Needed 100,000 times a year, this is the rear pair of legs of a folding, reclining garden chair, centred 270 mm either side of the middle, leaning 25.5° and ending 12 mm above a floor 577 mm below the leg pivot. Measured from that pivot along the leg, and rearward from the plane through it along which the legs fold against the front frame, it takes a 14 mm pivot pin round front-leg heads 36.8 mm wide; a 10 mm pin 42 mm up and 24 mm back, which the armrest pulls rearward with 590 N; and a 16 mm seat pin that rests 180 mm down and 13 mm back, reaches 243.6 mm from the middle, presses forward with 620 N or up with 490 N, and must leave rearward for folding. A separate guide with 3 mm slots, two of them 50 mm long and centred 240 and 335 mm down, 24 mm back, and one crosswise 161.5 mm down, is welded to each leg's inner side, and no mould slide can work inwards between the legs. The seat's sides, 231.5 mm from the middle, move between the legs. The guide's pawl, a sprung strut whose tip stands 172 mm down and 19 mm back, keeps the seat pin of the empty chair in its rest; to free the pin, the tip swings about 4 mm up and forward. A foot with a hollow spigot closes the end of each leg, and its 8 mm wide barb clicks into a window in the leg's front wall, 617 mm down.

The seat pin's 620 N is the load to design for, so its rest is one piece with the leg and doesn't hang on a weld. The frame is injection moulded in UV-stabilised PP, as plain PP turns brittle in sunlight.

Each rest is a step that opens to the rear, the way the pin leaves. Its front wall is about 5 mm thick at the pin. The roof reaches about 2 mm past the pin's centre, to hold the 490 N upward push. The box round it is cored from the front. The two mould halves therefore form the whole step without an inward slide.

The legs are tapered hollow boxes with 3.5 to 4 mm walls, cored from the foot, and the crossbar is an open channel. Each head is a fork: two ears of 22 mm radius, 3.6 mm thick at the pivot pin, straddle the front leg's head, and the cheeks above them carry the 10 mm pin in 10.3 mm bores. Three tongues on each leg locate the guide and are its weld joints. They are 3.24 mm wide, 0.24 mm more than their slots, as tongues of 3 mm would leave nothing to melt.

CAD program (FreeCAD, mm):

```python
"""Rear frame. Each head has two ears for the leg pivot, and carries the rack pin; each leg has the step of its track."""

import math
import FreeCAD as App
import Part
from FreeCAD import Vector

WALL = 3.5
DRAFT, RIB_DRAFT = 1, 0.6
FAR = 800  # reaches past any piece
PIN_D, PIN_PLAY = 14, 0.3
SEAT_PIN_D, RACK_PIN_D = 16, 10  # no pin clicks into another's bore
BORE = PIN_D + PIN_PLAY
APEX, SPLAY, LEG_X = 577, 25.5, 270
LEG_FOOT = (-660, 52, 0.5, 47.5, 3.5)  # z, width, inner face, outer face, wall; the taper frees the long core
LEG_HEAD = (0, 46, 3, 41.5, 4)
LEG_R, LEG_INNER_R, CORE_R = 6, 2.5, 2
BAR_Z, BAR_H, BAR_R, BAR_FLANGE = -561, 52, 17, 4.2
NECK, CHEEK, EAR_R = -30, 4.4, 22
PARTING = 24
PILOT_D, PILOT_END = 18, -17  # the long core passes through the neck and locks in the mould
FINGER_Z, FINGER_R = 42, 8.3  # the rack pin in the head of the rear leg
SHOULDER = 41  # the slope behind that pin, which the armrest hooks onto by one of its notches: as the chair folds, the slope's edge prises it out of the first two
SEAT_GAP = 1
FOOT_H = 12
SPIGOT_TOP = -602
MOUTH_FLARE = 0.35
CATCH_Z = -617
CATCH_W = 8
TRACK_REST = (13, -180)  # the guide pin of the open chair lies at the front of the step
STEP_RISE, STEP_FRONT, STEP_REAR = 0.7, -0.3, 15.3  # a level roof, raised to clear the pin's way out, reaches past the pin's centre
STEP_BOX, BOX_WALL, STEP_ROOT, STEP_PAD = 64, 3, 247.2, 245.2  # the cored box round the step: length, end walls, root in the leg, and a pad behind it
TRACK_FLOOR, TRACK_ROOT, GROOVE_R, RAIL = 244.2, 248, SEAT_PIN_D / 2 + 0.4, 4.4
TRACK_KEY = (50, 3)
TRACK_KEYS = (-240, -335)
WELD_TIGHT = 0.24  # the tongues are that much wider than the slots of the track, and melt into them
SEATED = (0.25, 0.3)  # a guide pin at rest lies that far forward and down in its step
PAWL_L = 33.5
PAWL_T = 1.8
PAWL_SLOPE = 55
PAWL_PLAY = 1.8
PAWL_STOP = 5.3
POST_KEY_Z = -161.5
SPRING_X = 243.7
SEAT_HALF = 231.5
PAWL = App.Placement(Vector(*TRACK_REST, 0), App.Rotation(Vector(0, 0, 1), PAWL_SLOPE)) * App.Placement(
    Vector(SEAT_PIN_D / 2 + PAWL_PLAY, -PAWL_T / 6, 0), App.Rotation()
)  # at its tip, x toward its root
TRACK_RIM = SEAT_HALF + SEAT_GAP
STEP_MIDDLE = (TRACK_REST[0] + SEATED[0], TRACK_REST[1] + SEATED[1] + STEP_RISE / 2)


def point(place, x, y):
    """The flat coordinates of a point that is given in the frame of a place."""
    p = place.multVec(Vector(x, y, 0))
    return p.x, p.y


def outline(points, radii=None):
    """A closed wire round the points, with a radius at each corner."""
    radii = radii or [0] * len(points)
    corners = []
    for i, (p, r) in enumerate(zip(points, radii)):
        a = (points[i - 1] - p).normalize()
        b = (points[(i + 1) % len(points)] - p).normalize()
        half = a.getAngle(b) / 2
        reach = r / math.tan(half)
        middle = p + (a + b).normalize() * (r / math.sin(half) - r)
        corners.append((p + a * reach, middle, p + b * reach))
    edges = []
    for i, (start, middle, end) in enumerate(corners):
        last = corners[i - 1][2]
        if last.distanceToPoint(start) > 1e-6:
            edges.append(Part.makeLine(last, start))
        if radii[i]:
            edges.append(Part.Arc(start, middle, end).toShape())
    return Part.Wire(edges)


def cross_bar(points, x=-FAR, length=2 * FAR, radii=None):
    """A bar along x; the points of its section are in y and z."""
    section = outline([Vector(x, y, z) for y, z in points], radii)
    return Part.Face(section).extrude(Vector(length, 0, 0))


def cross_pin(d, y, z):
    """A round bar along x."""
    pin = Part.makeCylinder(d / 2, 2 * FAR)
    # turns z to x and x to y, so that the seam lies to the rear
    pin.Placement = App.Placement(Vector(-FAR, y, z), App.Rotation(Vector(1, 1, 1), 120))
    return pin


def both_sides(part):
    return part.fuse(part.mirror(Vector(0, 0, 0), Vector(1, 0, 0)))


def leg_at(z):
    """Width, inner face, outer face and wall of a leg at z."""
    t = (z - LEG_HEAD[0]) / (LEG_FOOT[0] - LEG_HEAD[0])
    return [head + t * (foot - head) for head, foot in zip(LEG_HEAD[1:], LEG_FOOT[1:])]


def level(height, y):
    """The z, at y in a leg frame, of that height over the floor."""
    splay = math.radians(SPLAY)
    return (height - APEX - y * math.sin(splay)) / math.cos(splay)


def leg_core(*stations):
    """The hollow of a leg, from the foot up through the stations; its mouth has more taper, for the foot's spigot."""
    sections = []
    for z in (LEG_FOOT[0], *stations):
        width, y0, y1, wall = leg_at(z)
        wall -= MOUTH_FLARE if z < SPIGOT_TOP - 10 else 0
        x, y0, y1 = width / 2 - wall, y0 + wall, y1 - wall
        corners = [Vector(-x, y0, z), Vector(x, y0, z), Vector(x, y1, z), Vector(-x, y1, z)]
        sections.append(outline(corners, [CORE_R] * 4))
    return Part.makeLoft(sections, True, True)


def long_core():
    """The steel in a leg, with the pilot at its tip."""
    length = PILOT_END - NECK + 2 * WALL
    pilot = Part.makeCone(
        PILOT_D / 2,
        PILOT_D / 2 - length * math.tan(math.radians(3)),
        length,
        Vector(0, sum(leg_at(NECK)[1:3]) / 2, NECK - 2 * WALL),
    )
    return leg_core(SPIGOT_TOP, NECK - WALL).fuse(pilot)


def frame_outline(top, y, inset=0):
    """Two legs and the crossbar in x and z, with every edge drawn in by the inset."""
    low, high, bar = LEG_FOOT[0] + inset, top - inset, BAR_H / 2 - inset
    corners = ((-1, BAR_Z - bar), (-1, low), (1, low), (1, high), (-1, high), (-1, BAR_Z + bar))
    leg = [(LEG_X + side * (leg_at(z)[0] / 2 - inset), z) for side, z in corners]
    points = leg + [(-x, z) for x, z in reversed(leg)]
    radii = [BAR_R + inset if abs(z - BAR_Z) < BAR_H else 0 for _, z in points]
    return outline([Vector(x, y, z) for x, z in points], radii)


def frame_blank(top):
    """Two legs and the crossbar, drafted both ways from the parting."""
    depth = 55
    inset = depth * math.tan(math.radians(DRAFT))
    sections = [
        frame_outline(top, PARTING + depth, inset),
        frame_outline(top, PARTING),
        frame_outline(top, PARTING - depth, inset),
    ]
    return Part.makeLoft(sections, True, True)


def widening_room(y, x, z, width, height, depth, draft=RIB_DRAFT):
    """A rectangular room that widens from y toward the front."""
    spread = depth * math.tan(math.radians(draft))
    sections = []
    for end, w, h in (
        (y, width / 2, height / 2),
        (y - depth, width / 2 + spread, height / 2 + spread),
    ):
        corners = ((-w, -h), (w, -h), (w, h), (-w, h))
        sections.append(outline([Vector(x + dx, end, z + dz) for dx, dz in corners]))
    return Part.makeLoft(sections, True, True)


def frame_rooms():
    """The channel of the crossbar and the forks of the two heads."""
    width, _, y1, _ = leg_at(BAR_Z)
    floor = frame_outline(0, y1 - WALL, BAR_FLANGE)
    mouth = frame_outline(0, -WALL, BAR_FLANGE - y1 * math.tan(math.radians(RIB_DRAFT)))
    channel = Part.makeLoft([floor, mouth], True, True).common(
        widening_room(y1, 0, BAR_Z, 2 * LEG_X - width + 0.4, BAR_H + 4, y1 + 5)
    )
    width, _, y1, _ = leg_at(0)
    fork = widening_room(y1 - CHEEK, LEG_X, NECK + 100 / 2, width - 2 * CHEEK, 100, 70)
    return channel.fuse(both_sides(fork))


def frame_body(top):
    """Rounded hollow legs, cut level at the foot, and the crossbar."""
    low, (_, a0, a1, _), (_, b0, b1, _) = -FAR, leg_at(-FAR), leg_at(2 * top)
    body = frame_blank(top).common(cross_bar([(a0, low), (a1, low), (b1, 2 * top), (b0, 2 * top)]))
    for side, radius in ((1, LEG_R), (-1, LEG_INNER_R)):
        face = max(body.Faces, key=lambda f: side * f.CenterOfMass.y)
        edges = [e for e in face.Edges if LEG_FOOT[0] + 5 < e.CenterOfMass.z < top - 5]
        body = body.makeFillet(radius, edges)
    rear = leg_at(BAR_Z)[2]
    body = body.common(
        cross_bar([(0, level(FOOT_H, 0)), (rear, level(FOOT_H, rear)), (rear, FAR), (0, FAR)])
    )
    core = long_core()
    for x in (-LEG_X, LEG_X):
        catch = widening_room(0, x, CATCH_Z + 6.5 / 2, CATCH_W + 2, 6.5, -6, DRAFT)
        body = body.cut(core.translated(Vector(x, 0, 0))).cut(catch)
    return body


def step_room():
    """The hollow of the step and a notch for the pawl's tip, both open to the rear."""
    y, z = STEP_MIDDLE
    x = TRACK_RIM - 1
    depth = STEP_PAD - TRACK_RIM + 1
    y0, y1, half = y - GROOVE_R, y + GROOVE_R, GROOVE_R + STEP_RISE / 2
    groove = cross_bar(
        [(y0, z - half), (y1, z - half), (y1, z + half), (y0, z + half)],
        x,
        depth,
        [GROOVE_R, 0, 0, GROOVE_R],
    )
    x0, x1 = -0.4, PAWL_STOP - 0.4
    notch = cross_bar(
        [point(PAWL, *p) for p in ((x0, 0), (x1, 0), (x1, PAWL_STOP), (x0, PAWL_STOP))],
        x,
        depth,
    )
    return groove.fuse(notch)


def track_step():
    """Sill, front wall and roof round the guide pin, in a box that is cored from the front."""
    z = STEP_MIDDLE[1]
    pockets = widening_room(
        STEP_REAR - WALL,
        TRACK_RIM + RAIL + STEP_REAR / 2,
        z,
        STEP_REAR,
        STEP_BOX - 2 * BOX_WALL,
        STEP_REAR,
        DRAFT,
    ).cut(cross_pin(2 * (GROOVE_R + RAIL), STEP_REAR - WALL, z))
    box = widening_room(
        STEP_REAR,
        (TRACK_RIM + STEP_ROOT) / 2,
        z,
        STEP_ROOT - TRACK_RIM,
        STEP_BOX,
        STEP_REAR - STEP_FRONT,
        -DRAFT,
    )
    # a pad, filleted into the box, turns the draft of the leg's face to the rear
    half = STEP_BOX / 2 + 1
    section = [
        (SPRING_X, STEP_REAR),
        (TRACK_ROOT, STEP_REAR),
        (TRACK_ROOT, PARTING + 1),
        (STEP_PAD + 0.3, PARTING + 1),
        (STEP_PAD, STEP_REAR + 3),
    ]
    pad = Part.Face(outline([Vector(x, y, z - half) for x, y in section])).extrude(Vector(0, 0, 2 * half))
    return box.fuse(pad).cut(pockets).cut(step_room())


def track_keys():
    """Two tongues along the leg and one under the pawl's post, which are welded into slots in the floor of the track."""
    length, width = TRACK_KEY[0], TRACK_KEY[1] + WELD_TIGHT
    y0, y1 = PARTING - width / 2, PARTING + width / 2
    tongues = [
        cross_bar(
            [(y0, z - length / 2), (y1, z - length / 2), (y1, z + length / 2), (y0, z + length / 2)],
            TRACK_FLOOR,
            TRACK_ROOT - TRACK_FLOOR,
            [width / 2] * 4,
        )
        for z in TRACK_KEYS
    ]
    post = widening_room(
        STEP_REAR,
        (TRACK_FLOOR + TRACK_ROOT) / 2,
        POST_KEY_Z,
        TRACK_ROOT - TRACK_FLOOR,
        width,
        STEP_REAR - point(PAWL, PAWL_L, 0)[0] + 0.5,
    )
    return post.multiFuse(tongues)


top, crown = FINGER_Z + FINGER_R + 5, (PARTING, FINGER_Z)
ears = frame_blank(top).common(cross_pin(2 * EAR_R, 0, 0))

slopes = [
    point(App.Placement(Vector(*crown, 0), App.Rotation(Vector(0, 0, 1), angle)), along, FINGER_R - 0.01)
    for angle, along in ((55, 0), (-SHOULDER, 0), (-SHOULDER, 30))
]
over_head = cross_bar([(0, EAR_R - 2), slopes[0], crown, *slopes[1:], (60, 60), (0, 60)]).cut(
    cross_pin(2 * FINGER_R, *crown)
)

frame = (
    frame_body(top)
    .cut(over_head)
    .fuse(ears)
    .cut(frame_rooms())
    .cut(cross_pin(BORE, 0, 0))
    .cut(cross_pin(RACK_PIN_D + PIN_PLAY, PARTING, FINGER_Z))
    .fuse(both_sides(track_keys()))
    .fuse(both_sides(track_step()))
)

result = frame.removeSplitter()
Part.show(result)
```
